- Needed: 120,000 a year, two for each toy robot, one on either side of the chest.
- Job: turn with the shoulder shaft, pick up a loose arm and swing it round. The arm must otherwise hang free over most of a turn.
- Datum: the robot's middle plane, outward.
- Shaft: 1.5 mm steel, knurled, round up to 33.0 mm. Beyond that it has a flat 0.45 mm from the axis, facing up on both sides. The part is pushed on from the end.
- Arm: its hub is 4 mm across and starts at 39.0 mm. A fin on the hub, about 1.2 mm thick at that end, reaches a radius of 4.2 mm.
- The chest ends at up to 20.2 mm. The part also keeps the arm from sliding inward.
- Load: 0.05 N m on one arm while it lifts the toy.

A tube with one fin does the work. The fin reaches 1.6 mm past the tube's end, over the arm's hub, and pushes the arm's own fin. The two meet only once a turn, so the arm has about 293 degrees of free swing.

The tube is 18 mm long and 4 mm across, from 20.8 to 38.8 mm, which leaves 0.2 mm to the arm's hub. Its bore is round for 12.2 mm and then flat-sided. Pushed on, it stops where the shaft's flat ends, and the flat sets the fin's angle. The flat and the fin are on the same side, so one part turned end for end serves both arms.

The fin is 1.2 mm thick and clears the hub by about 0.3 mm. At a radius of 3.3 mm the load is 15 N, 0.9 mm past the tube's end. It bends the fin most across a slant that runs from the notch at the tube's end outward and back, 30 degrees off square to the shaft. That section is 2.0 mm long and the load's lever on it is 1.28 mm, which makes about 40 MPa. Acetal bears that and slides well on the arm. The fin would yield near 0.08 N m.

The part in FreeCAD (millimetres):

```python
"""Fin sleeve. Pressed on the shoulder shaft; its fin reaches over the arm's hub and drives the arm's fin.
x = 0 is the tube's inner end, 20.8 mm out from the robot's middle plane, and z is up."""

import FreeCAD as App
import Part
from FreeCAD import Vector

WALL = 1.2
PRESS = 0.03  # round bores on knurled shafts, on the diameter
LEAD_IN = 0.3
SHOULDER_SHAFT_D = 1.5
FLAT = 0.2  # of the shaft's diameter: the flat sets the fin's angle, and its end is the stop of the press

FIN_FLAT_X = 33.0
SLEEVE_X, ARM_HUB_D, FIN_R, FIN_LAP = (20.8, 38.8), 4.0, 4.3, 1.6


def shape(points, y=0.0):
    """A polygon of (x, z) points, upright at y."""
    corners = [Vector(x, y, z) for x, z in points]
    return Part.Face(Part.makePolygon(corners + corners[:1]))


def flat_on(d, x0, x1):
    """What a flat takes off the +z side of a shaft along x, and leaves standing in its bore."""
    z = d / 2 - FLAT * d
    return Part.makeBox(x1 - x0, 2 * d, d - z, Vector(x0, -d, z))


def bore(d, x0, x1):
    """A hole along x with a lead-in at both ends."""
    r, c = d / 2, LEAD_IN
    profile = shape([(x0, 0), (x0, r + c / 2), (x0 + c, r), (x1 - c, r), (x1, r + c / 2), (x1, 0)])
    return profile.revolve(Vector(0, 0, 0), Vector(1, 0, 0), 360)


length, r = SLEEVE_X[1] - SLEEVE_X[0], ARM_HUB_D / 2
sleeve = Part.makeCylinder(r, length, Vector(0, 0, 0), Vector(1, 0, 0))
fin = shape([(length - 5, r - 0.5), (length - 1.5, FIN_R - 0.4), (length, FIN_R), (length + FIN_LAP, FIN_R), (length + FIN_LAP, r + 0.3), (length, r + 0.3), (length, r - 0.5)], -WALL / 2)
sleeve = sleeve.fuse(fin.extrude(Vector(0, WALL, 0))).removeSplitter()
hole = bore(SHOULDER_SHAFT_D - PRESS, 0, length).cut(flat_on(SHOULDER_SHAFT_D, FIN_FLAT_X - SLEEVE_X[0], length))

result = sleeve.cut(hole).removeSplitter()
Part.show(result)
```
